This part joins one landing leg to a drone's belly. Zero is on the flat belly face, midway between two main bolts, which stand 17 mm either side of it fore and aft. A third bolt is 17 mm inboard. All are M4 with 9 mm washers, and pass through metal sleeves that stick out 5 mm below the belly: 6.5 mm in diameter at the main bolts, 6 mm at the third. The sleeves take the clamping.

The leg is an 18 mm carbon tube. Its axis meets the belly face 1.3 mm outboard of zero and leans outward 21° on its way down. The tube ends 18 mm short of that point. It must come out for replacement.

In a hard landing the foot pushes up with 60 N, 179 mm outboard and 463 mm below. The next fitting starts 24 mm to one side. Used outdoors, 400 a year.

The slanted bore and level flange would need a mould with slides; at 400 a year I print it in PA12 powder and dye it.

The flange is 5 mm thick, matching the sleeves, so the screws clamp metal and the nylon can't creep loose. It reaches 23 mm fore and aft, just inside the limit. The tube sits 43 mm deep in an 18.25 mm bore with a chamfered mouth. A 28 mm slit on the inboard side and one M3 cross screw, its nut held in a pocket, pinch it.

Across the leg the landing force is 60 × sin 21° = 21.5 N, which makes about 10 N·m at the bore's inner end. The 24 mm ring has a section modulus of 900 mm³ there, so it sees 11 MPa. A 3 mm web on the outboard side spreads the load into the flange. There is also a small eye near the mouth.

The part in CadQuery (millimetres):

```python
"""Leg socket: x points outboard and z up, and the brief's zero lies at (88, 0, 483)."""

import math

import cadquery as cq

BELLY_Z = 483
SPIGOT_D = 6.5
BOLTED_FLANGE = 5
SKID_X = 267
STRUT_D = 18
SPLAY = 21
STRUT_TO = 478
SOCKET_MOUTH = 435
SOCKET_D = 24
TUBE_PLAY = 0.25
LEAD_IN = 0.8
SOCKET_SCREW_X, SOCKET_SCREW_Y, SOCKET_PINCH = 88, 17, (-13, 443)
BEARER = (216, 5, 10)
BEARER_SCREW_X = 71
BEARER_SLEEVE_D = 6
TEE_GAP = 1.4
FOOT_D = 40
SKID_Z = FOOT_D / 2
CLEAR = {2.2: 2.5, 2.5: 2.9, 2.9: 3.3, 3: 3.4, 4: 4.5}  # clearance holes by screw

BOLTED_Z = BELLY_Z - BOLTED_FLANGE
SIN, COS = math.sin(math.radians(SPLAY)), math.cos(math.radians(SPLAY))
LEG = cq.Plane(origin=(SKID_X, 0, SKID_Z), xDir=(COS, 0, SIN), normal=(-SIN, 0, COS))


def on_strut(across, along, y=0):
    return LEG.toWorldCoords((across, y, along))


def strut_plane(along):
    """A workplane square to the strut."""
    return cq.Workplane(LEG).workplane(offset=along)


def side_plane(across, along, y):
    """A workplane that faces +y, with its x outboard."""
    return cq.Workplane(cq.Plane(origin=on_strut(across, along, y), xDir=(1, 0, 0), normal=(0, 1, 0)))


# Socket tube, web, pinch boss and eye
socket = strut_plane(SOCKET_MOUTH).circle(SOCKET_D / 2).extrude(75)
web = (
    cq.Workplane(cq.Plane(origin=on_strut(8.5, 0), xDir=(0, 1, 0), normal=(COS, 0, SIN)))
    .polyline([(-9, SOCKET_MOUTH + 12), (9, SOCKET_MOUTH + 12), (22, 505), (-22, 505)])
    .close()
    .extrude(3)
)
eye = (SOCKET_D / 2 + 6, SOCKET_MOUTH + 10, -2.5)
socket = (
    socket.union(web)
    .union(side_plane(*SOCKET_PINCH, -6).circle(5).extrude(14.5))
    .union(side_plane(*eye).circle(7).extrude(5))
    .cut(side_plane(*eye).circle(4.5).extrude(5))
)

# Trim at the belly, then add the bolted flange
socket = socket.cut(
    cq.Workplane("XY", origin=(SOCKET_SCREW_X, 0, BELLY_Z)).box(100, 60, 40, centered=(True, True, False))
)
flange_x = (BEARER_SCREW_X - 6, BEARER[0] / 2 + 1)
flange = (
    cq.Workplane("XY", origin=(sum(flange_x) / 2, 0, BOLTED_Z))
    .box(flange_x[1] - flange_x[0], 2 * SOCKET_SCREW_Y + 12, BOLTED_FLANGE, centered=(True, True, False))
    .edges("|Z")
    .fillet(8)
)
socket = socket.union(flange)

# Strut bore, with a chamfered mouth and a smaller bore beyond the stop
bore_r = (STRUT_D + TUBE_PLAY) / 2
lead_in = cq.Solid.makeCone(bore_r + LEAD_IN, bore_r, LEAD_IN, pnt=on_strut(0, SOCKET_MOUTH), dir=LEG.zDir)
socket = (
    socket.cut(strut_plane(SOCKET_MOUTH).circle(bore_r).extrude(STRUT_TO - SOCKET_MOUTH))
    .cut(cq.Workplane(obj=lead_in))
    .cut(strut_plane(STRUT_TO).circle((STRUT_D - 4) / 2).extrude(30))
)

# Pinch slot and screw; the pocket keeps the M3 nut from turning
socket = (
    socket.cut(
        strut_plane(SOCKET_MOUTH)
        .center(-SOCKET_D / 2, 0)
        .box(16, TEE_GAP, 28, centered=(True, True, False))
    )
    .cut(side_plane(*SOCKET_PINCH, -15).circle(CLEAR[3] / 2).extrude(30))
    .cut(side_plane(*SOCKET_PINCH, -6).circle(3.4).extrude(-10))
    .cut(side_plane(*SOCKET_PINCH, 6).polygon(6, 2 * 2.9, circumscribed=True).extrude(10))
)

# Flange holes
flange_plane = cq.Workplane("XY", origin=(0, 0, BOLTED_Z))
socket = socket.cut(
    flange_plane.pushPoints([(SOCKET_SCREW_X, side * SOCKET_SCREW_Y) for side in (-1, 1)])
    .circle((SPIGOT_D + 0.3) / 2)
    .extrude(BOLTED_FLANGE)
).cut(
    flange_plane.pushPoints([(BEARER_SCREW_X, 0)])
    .circle((BEARER_SLEEVE_D + 0.3) / 2)
    .extrude(BOLTED_FLANGE)
)

result = socket
```
